- Six in each machine, 360 a year.
- Each holds one planet gear of a wheel drive on its carrier. Three share the work.
- Datum: the carrier's face; distances run toward the planet.
- Carrier: an 8 mm reamed hole, 9 mm deep, right through, 30 mm from the wheel's axis.
- Shim ring: 10 mm bore, from 0 to 1 mm.
- Ball bearing 10 x 30 x 9, from 1 to 10 mm. Its inner ring is 16.4 mm outside and must be held endways; the outer ring turns.
- The planet's teeth run from 1 mm to its end face at 13 mm, with a 26 mm opening in front of the bearing. A fixed wall stands at 14.5 mm.
- Peak carrier torque: 114 N m.
- Runs in grease.

Each pin takes 114 N m / 3 / 30 mm = 1,267 N, in the middle of the planet's teeth, 7 mm from the carrier. That bends it with 9.2 N m where the hole grips it, below a countersink of 0.3 mm: 184 MPa on 8 mm. 42CrMo4 takes this easily, repeated load included.

The pin is turned with three steps. The head, 14 x 2 mm, holds the inner ring, stays inside its 16.4 mm and ends at 12 mm, within the planet. The 10 mm seat is 10 mm long, exactly bearing plus shim. Its shoulder meets the carrier as the head meets the bearing.

The shank is 8.025 mm, a press fit in the reamed hole, and ends flush with the carrier's back. No screw or clip is needed in the gear space. Both seats are ground, since they set how evenly the three planets share the load. No grinding wheel leaves a sharp corner, so each seat runs into its shoulder with a radius of 0.2 mm. Under the head, the bearing's own 0.6 mm corner clears it. At the carrier, the edge of a plain hole would catch on it and hold the shoulder up to 0.2 mm off. The carrier's designer is therefore asked to countersink the three holes by 0.3 mm on the planets' side, to 8.6 mm across. That leaves the shoulder a ring 0.7 mm wide to seat on.

CAD program (CadQuery, mm):

```python
"""Planet pin. z = 0 is the head's free end, and Z runs toward the carrier, whose face is at z = 12."""

import cadquery as cq

SHIM_T = 1
GROUND_PRESS = 0.025
SMALL_BEARING = (10, 30, 9, 16.4)
PLANET_PIN_D = 8
CARRIER_T = 9
PLANET_PIN_HEAD = (14, 2)
CORNER_R = 0.2  # left by the grinding wheel; the bearing's corner clears it, and the carrier's hole needs a 0.3 mm countersink to do so
EDGE = 0.5  # lead-in on both ends and on every step higher than 1 mm

# head
pin = (
    cq.Workplane("XY")
    .circle(PLANET_PIN_HEAD[0] / 2)
    .extrude(PLANET_PIN_HEAD[1])
    .edges("%CIRCLE")
    .chamfer(EDGE)
)

# bearing seat, with its corner under the head
pin = (
    pin.faces(">Z")
    .workplane()
    .circle(SMALL_BEARING[0] / 2)
    .extrude(SMALL_BEARING[2] + SHIM_T)
    .faces("%CYLINDER")
    .faces(">Z")
    .edges("<Z")
    .fillet(CORNER_R)
)

# press fit in the carrier, with its corner at the carrier's face
pin = (
    pin.faces(">Z")
    .workplane()
    .circle((PLANET_PIN_D + GROUND_PRESS) / 2)
    .extrude(CARRIER_T)
    .faces("%CYLINDER")
    .faces(">Z")
    .edges("<Z")
    .fillet(CORNER_R)
    .faces(">Z")
    .edges()
    .chamfer(EDGE)
)

result = pin
```
